The sampler's rack is a floor with two perforated plates above it. Seven posts hold the first plate over the floor, which makes 5,600 a year.

Datum is the floor's top face on the post's axis. The plate's underside must sit at 29.5. From below, an M4 plastic screw comes through the floor and stands 9.2 above it. From above, an M5 plastic stud comes through the plate and reaches 10 mm below the plate's underside. The nearest sample tube passes 5.3 mm from the axis. Tubes stand on the floor, so the posts work when someone lifts a full rack by its top plate: allow 17 N of pull on one post. The rack gets dilute acid and is washed often.

It is a spacer with a thread at each end, in a rack that is washed and splashed with acid. I make it from polypropylene rod, faced to 29.5 and tapped at both ends. With no metal inserts there is nothing to corrode.

The diameter is 9. That leaves 0.8 to the nearest tube and 2 mm of wall round the M5 thread. At that thread the pull gives 17 / 44 = 0.4 MPa.

The length has to hold both threads. The upper is M5, 11.5 deep for a stud of 10; the lower is M4, 10.5 deep for a screw of 9.2. Each keeps over 1 mm in hand, so the joint closes on the faces and not on the bottom of a hole. With the tap drills' run-out, 3 mm of solid plastic remains between the two holes, and about 0.7 mm at their points.

CAD program (CadQuery, mm):

```python
"""Lower post."""

from math import radians, tan
import cadquery as cq

TRAY_FLOOR_T = 5
POST_D = 9
POST_L = 29.5
POST_M = 5
POST_TAP = 11.5
FLOOR_M = 4
FLOOR_SCREW_L = 14
PITCH = {4: 0.7, 5: 0.8}


def slope(angle):
    return tan(radians(angle))


def pilot(d, depth):
    """The drill that goes first, and how deep its full diameter goes."""
    return round(d - PITCH[d], 2), depth + 3 * PITCH[d]


def tapped(d, depth):
    """A tapped hole up from the origin, ending in the drill's point."""
    pilot_d, pilot_depth = pilot(d, depth)
    return (
        cq.Workplane("XZ")
        .moveTo(0, 0)
        .lineTo(d / 2, 0)
        .lineTo(d / 2, depth)
        .lineTo(pilot_d / 2, depth)
        .lineTo(pilot_d / 2, pilot_depth)
        .lineTo(0, pilot_depth + pilot_d / 2 * slope(31))
        .close()
        .revolve(360, (0, 0), (0, 1))
    )


POST_TOP = tapped(POST_M, POST_TAP).rotate((0, 0, 0), (1, 0, 0), 180).translate((0, 0, POST_L))
POST_FOOT = tapped(FLOOR_M, FLOOR_SCREW_L - TRAY_FLOOR_T + 1.5)

post = cq.Workplane("XY").circle(POST_D / 2).extrude(POST_L).cut(POST_TOP).cut(POST_FOOT)

result = post
```
